A sheet-metal motor housing leaks round its rear wall, and we want one seal that shuts it. It must stay on the wall when the wall is taken off.

The cover round the wall is 183 mm wide and 177 mm high inside, measured from the floor. The wall stands 0.5 mm clear of it on each side and ends 1.5 mm below its top. Along both sides a flange, 1.5 mm thick, runs forward from the wall against the cover, from 9.5 to 167.5 mm above the floor. At each end of a flange is an open slit, 2 mm high, that reaches 4 mm in from the cover.

The floor is bent from the wall's own sheet. Seen from behind, the cover's right side ends 9.5 mm above the floor. Below it a lip of the floor closes the side, but starts only 6.5 mm in front of the wall. Foam strips seal the floor's two sides from 4 mm in front of the wall on.

A gland nut, 35 mm over its corners, sits on the wall's inside, 26.5 mm from the left side as seen from behind and 29.5 mm up. Between wall and motors there are 10 mm. Expect spray and fine scale. 400 a year.

The gaps are narrow but uneven, so a soft ring suits them better than a lip or a bead of sealant, which would tear when the wall comes off. I laser it from 4 mm self-adhesive closed-cell foam and stick it to the wall's inner face. Laser cutting needs no tool and follows the steps in the outline.

At the top and the four corners the foam is drawn 1.4 mm oversize. All but the lower right corner meets the cover there and is squeezed as the wall goes in. Between the flanges it steps in by 1.5 mm on each side to fit between them.

The opening is 167 x 161 mm. That leaves 8 mm of foam from the cover's side walls, which spans the 4 mm slits with as much again to stick on, and still clears the gland nut by 1 mm. The bottom bar is 8 mm high too; the top one is 9.4 mm with its oversize. As the wall ends 1.5 mm below the cover's top, that gives the top bar 6.5 mm to stick on. A 5.4 mm bar would have only 2.5 mm, and the cover drags on it as the wall is drawn out.

The ring alone doesn't shut the wall. Along the flanges it never reaches the cover, so spray can creep past it between flange and cover, over 158 mm on each side. So I have each flange's outer face coated with a film of non-setting sealing paste over its full height, renewed whenever the wall goes in. The lower right corner has no cover to press on: there, the same paste, renewed as often, covers the ring's end and fills the 2.5 mm between it and the lip, right up to the cover's lower edge. A sealant that sets would stick to that edge and tear when the wall comes off.

That makes two seals, not the one we want, and the paste doesn't last from one fitting to the next. No ring on the wall's inner face can do without it, since the flanges stand between ring and cover. The lead engineer must choose: accept the paste, or have wall and cover redrawn, with the cover's right side brought down to the floor and the side flanges moved to the cover, turned inward for the ring to press on.

The model, in FreeCAD:

```python
"""Rear gasket."""

import math

import FreeCAD as App
import Part
from FreeCAD import Vector


def corners(a, b=None):
    return [(i * a / 2, j * (b or a) / 2) for i, j in ((1, 1), (-1, 1), (-1, -1), (1, -1))]


def outline(points):
    """A face from (x, y) or (x, y, corner radius)."""
    bends = []  # each corner's point, or its arc's first, middle and last points
    for i, (x, y, *radius) in enumerate(points):
        corner = Vector(x, y, 0)
        if not radius:
            bends.append([corner])
            continue
        back = (Vector(*points[i - 1][:2], 0) - corner).normalize()
        ahead = (Vector(*points[(i + 1) % len(points)][:2], 0) - corner).normalize()
        half = back.getAngle(ahead) / 2
        inward = (back + ahead).normalize()
        reach = radius[0] / math.tan(half)
        middle = corner + inward * (radius[0] / math.sin(half) - radius[0])
        bends.append([corner + back * reach, middle, corner + ahead * reach])
    edges = []
    for bend, following in zip(bends, [*bends[1:], bends[0]]):
        if len(bend) == 3:
            edges.append(Part.Arc(*bend).toShape())
        edges.append(Part.LineSegment(bend[-1], following[0]).toShape())
    return Part.Face(Part.Wire(edges))


def oblong(wide, high, corner=10, at=(0, 0)):
    return outline([(at[0] + x, at[1] + y, corner) for x, y in corners(wide, high)])


COVER_NEAR = 112
COVER_FAR = -74
COVER_TOP = 105
COVER_LOW = -75
SHEET = 1.5
BEND_R = 1.5
REAR_FLANGE_SPAN = (-64, 94)
REAR_GASKET = (8, 4)
GASKET_TOP_BAR = 8  # without its oversize; the wall ends 1.5 mm below the cover's top, so 6.5 mm sticks
FOAM_OVER = 1.4


def rear_gasket_outline():
    """In (y, z): the floor lies at z = -73.5, and the cover's left side, seen from behind, at y = 110.5. It is stuck on the rear wall, between its flanges, and its rim presses on the cover at the top and at every corner but the lower right."""
    near, far, low, top = COVER_NEAR - SHEET, COVER_FAR + SHEET, COVER_LOW + SHEET, COVER_TOP - SHEET
    start, end = REAR_FLANGE_SPAN
    steps = [(FOAM_OVER, low), (FOAM_OVER, start), (-SHEET, start), (-SHEET, end), (FOAM_OVER, end), (FOAM_OVER, top + FOAM_OVER, BEND_R + SHEET)]
    under, over = low + REAR_GASKET[0], top - GASKET_TOP_BAR
    flat = outline([(y + way * out, *rest) for y, way in ((near, 1), (far, -1)) for out, *rest in steps[::way]])
    window = oblong(near - far - 2 * REAR_GASKET[0], over - under, 5, ((near + far) / 2, (under + over) / 2))
    return flat.cut(window).Faces[0]


gasket = rear_gasket_outline().extrude(Vector(0, 0, REAR_GASKET[1]))

result = gasket
Part.show(result)
```
